A robot's cables leave its base through a box on the outside of a round steel drum, 283 mm in outside radius. Please design the box's shell; the drum may serve as its inner wall. It is centred 226 mm above the floor and must stay between 80 and 360 mm up, and within 200 mm of its centre plane.

Seen from outside, the rear wall takes:
- the motor socket, 50 mm right of centre: opening 112 wide x 35 high, four M4 at 170 x 78
- the data socket, 110 mm left: opening 35 x 112, four M4 at 32 x 130; its flange is 142 high
- an M8 earth stud, 120 right and 68 below centre.

Cables enter through the drum within 60 mm of the centre plane. A technician needs a hand opening of 118 x 96 mm in each side, under a lid on four M6 screws at 146 x 112. The roof takes two spare M6 fixings, 168 mm right of centre, 107 and 133 mm in from the rear wall's outer face. Carton dust must stay out. 1,500 a year.

One sheet of 2 mm DC01 makes all five walls: a rear panel with four sides folded toward the drum. The sides meet corner to corner, so short welds close them, and a weld along the drum shuts out dust.

The box is 360 mm wide, which takes both sockets side by side, and 192 mm high, which clears the bends above and below the 142 mm data flange. Roof and floor end in an arc of 283.1 mm radius, 0.1 mm off the drum. The rear wall stands 375 mm from the drum's axis. That leaves 90 mm behind it at the middle, where the cables enter, and makes the side walls 155 mm deep, enough for the hand openings and their lids.

Two millimetres hold only two turns of an M6 thread. The socket and lid screws therefore get round holes for pressed-in nuts, 5.4 mm for M4 and 8.7 mm for M6. The roof has two more of the larger holes, for the spare fixings; a screw stays in each nut to keep dust out.

The model, in build123d:

```python
"""Junction box, lying on its rear wall: the middle of that wall's outer face is the origin, x runs left as seen from outside, y up, and z toward the drum."""

import math
from collections import namedtuple
from build123d import *

G_EIGHTH = 9.73  # ISO 228, G1/8
PITCH = {3: 0.5, 4: 0.7, 5: 0.8, 6: 1, 8: 1.25, 10: 1.5, 12: 1.75, 14: 1, 16: 1.5, 20: 2.5, 22: 1.5, 24: 1.5, 30: 1.5, 50: 1.5, G_EIGHTH: 0.907}
CLINCH = {4: (5.4, 7.9, 2), 6: (8.7, 11, 4)}  # self-clinching nuts: hole, outside and height
LEAD = 0.5  # lead-in chamfer
SEAL_LEAD = (1.3, 2.25)  # across and along: 30 degrees, where a seal has to pass
X, Y, Z = Vector(1, 0, 0), Vector(0, 1, 0), Vector(0, 0, 1)


def grid(a, b):
    return [(u * a / 2, v * b / 2) for u, v in ((1, 1), (-1, 1), (-1, -1), (1, -1))]


def facing(origin, normal, x_dir=None):
    """A face at origin that looks along normal."""
    return Plane(origin, x_dir or (Y if abs(normal.X) > 0.9 else X), normal)


def outline(points, radius=0):
    """A sketch through these corners, rounded by radius."""
    turning = sum(a[0] * b[1] - a[1] * b[0] for a, b in zip(points, [*points[1:], points[0]]))
    with BuildSketch() as shape:
        Polygon(*(points if turning > 0 else points[::-1]), align=None)
        if radius:
            fillet(shape.vertices(), radius)
    return shape.sketch


def prism(sketch, z0, z1, on=Plane.XY, mode=Mode.ADD):
    extrude(on.offset(z0) * sketch, z1 - z0, dir=on.z_dir, mode=mode)


def core_depth(cut):
    return cut.depth + (3 * PITCH[cut.size] if cut.kind == "tap" else 0)


def machine(cuts):
    tools = []
    for cut in cuts:
        if cut.kind == "flat":
            tools.append(Solid.extrude((cut.face * outline(grid(*cut.size[:2]), cut.size[2])).face(), cut.face.z_dir * cut.above))
            continue
        r, top = cut.size / 2, cut.above or 0.5
        wall = [(r, top), (r, -cut.depth)]
        if cut.kind == "tap":
            wall += [(r - PITCH[cut.size] / 2, -cut.depth), (r - PITCH[cut.size] / 2, -core_depth(cut))]
        if mouth := {"seat": (LEAD, LEAD), "seal seat": SEAL_LEAD, "countersink": (cut.void / 2 - r,) * 2}.get(cut.kind):
            wall = [(r + mouth[0], 0), (r, -mouth[1]), (r, -cut.depth)]
        tool = Solid.revolve((Plane.XZ * outline([(0, wall[0][1]), *wall, (0, wall[-1][1])])).face(), 360, Axis.Z)
        tools += [cut.face.location * Pos(*spot) * tool for spot in cut.spots]
    add(tools, mode=Mode.SUBTRACT)


Sheet = namedtuple("Sheet", "thick corners holes legs", defaults=((), ()))
Leg = namedtuple("Leg", "a b tip holes", defaults=((),))


def panel(corners, holes):
    """A flat outline with its holes; a corner (x, y, r) is reached by a hollow arc of that radius."""
    with BuildSketch() as shape:
        with BuildLine():
            for a, b in zip(corners, [*corners[1:], corners[0]]):
                RadiusArc(a[:2], b[:2], b[2]) if len(b) == 3 else Line(a[:2], b)
        make_face()
        for x, y, *size in holes:
            with Locations((x, y)):
                if len(size) == 1:
                    Circle(size[0] / 2, mode=Mode.SUBTRACT)
                else:
                    RectangleRounded(*size, 3, mode=Mode.SUBTRACT)
    return shape.sketch


def leg_panel(sheet, leg):
    half, root = math.dist(leg.a, leg.b) / 2, 2 * sheet.thick
    tip = leg.tip if isinstance(leg.tip, list) else [(half, leg.tip), (-half, leg.tip)]
    return panel([(-half, root), (half, root), *tip], leg.holes)


def fold(sheet):
    """Builds a sheet piece, with an inner bend radius of one thickness."""
    t = sheet.thick
    prism(panel(sheet.corners, sheet.holes), 0, t)
    for leg in sheet.legs:
        a, b = Vector(*leg.a), Vector(*leg.b)
        along, half = (b - a).normalized(), (b - a).length / 2
        edge = Plane((a + b) / 2, along, along.cross(Z))
        revolve(edge * outline([(-half, 0), (half, 0), (half, t), (-half, t)]), Axis(edge.origin + Z * 2 * t, -along), 90)
        prism(leg_panel(sheet, leg), t, 2 * t, edge)


DRUM = 560
DRUM_SHEET = 3
TOOTH_WASHER = (8.4, 15, 0.8)
DRUM_OUT = DRUM / 2 + DRUM_SHEET
JUNCTION = facing((-375, 0, 226), X)  # the outside of its rear wall, looking in
JUNCTION_WIDE, JUNCTION_HIGH, BOX_SHEET = 360, 192, 2
LID_AT, LID_SCREWS, LID_WINDOW = 80, grid(146, 112), (118, 96)
SOCKET_SCREWS, SOCKET_WINDOWS = {"motor": grid(170, 78), "data": grid(32, 130)}, {"motor": (112, 35), "data": (35, 112)}  # inserts of size 24 B; the motor's lies level
EARTH_STUD = (-120, -68)
ROOF_SCREWS = [(x, -168) for x in (-268, -242)]  # two spare fixings, at the roof's right-hand corner beside the drum, seen from outside
BASE_SOCKETS = {"motor": -50, "data": 110}


def to_drum(y):
    """How far the drum lies from the junction box's rear wall."""
    return -JUNCTION.origin.X - math.sqrt((DRUM_OUT + 0.1) ** 2 - y * y)


def junction_sheet():
    corners = grid(JUNCTION_WIDE - 4 * BOX_SHEET, JUNCTION_HIGH - 4 * BOX_SHEET)
    (wide, high), root = [half + BOX_SHEET - 0.1 for half in corners[0]], 2 * BOX_SHEET  # the legs meet corner to corner
    hollow = [(wide, root), (wide, to_drum(wide)), (-wide, to_drum(wide), DRUM_OUT + 0.1), (-wide, root)]
    side = [(high, root), (high, to_drum(wide)), (-high, to_drum(wide)), (-high, root)]
    window = [(0, LID_AT, *LID_WINDOW), *[(u, LID_AT + v, CLINCH[6][0]) for u, v in LID_SCREWS]]
    roof = [(-y, x - JUNCTION.origin.X, CLINCH[6][0]) for x, y in ROOF_SCREWS]
    holes = [hole for kind, y in BASE_SOCKETS.items() for hole in ((y, 0, *SOCKET_WINDOWS[kind]), *[(y + u, v, CLINCH[4][0]) for u, v in SOCKET_SCREWS[kind]])]
    return Sheet(BOX_SHEET, corners, [*holes, (*EARTH_STUD, TOOTH_WASHER[0])], [Leg(*corners[:2], hollow, roof), Leg(*corners[2:], hollow), Leg(*corners[1:3], side, window), Leg(corners[3], corners[0], side, window)])


sheet = junction_sheet()
cuts = ()

with BuildPart() as piece:
    fold(sheet)
    if cuts:
        machine(cuts)

result = piece.part
```
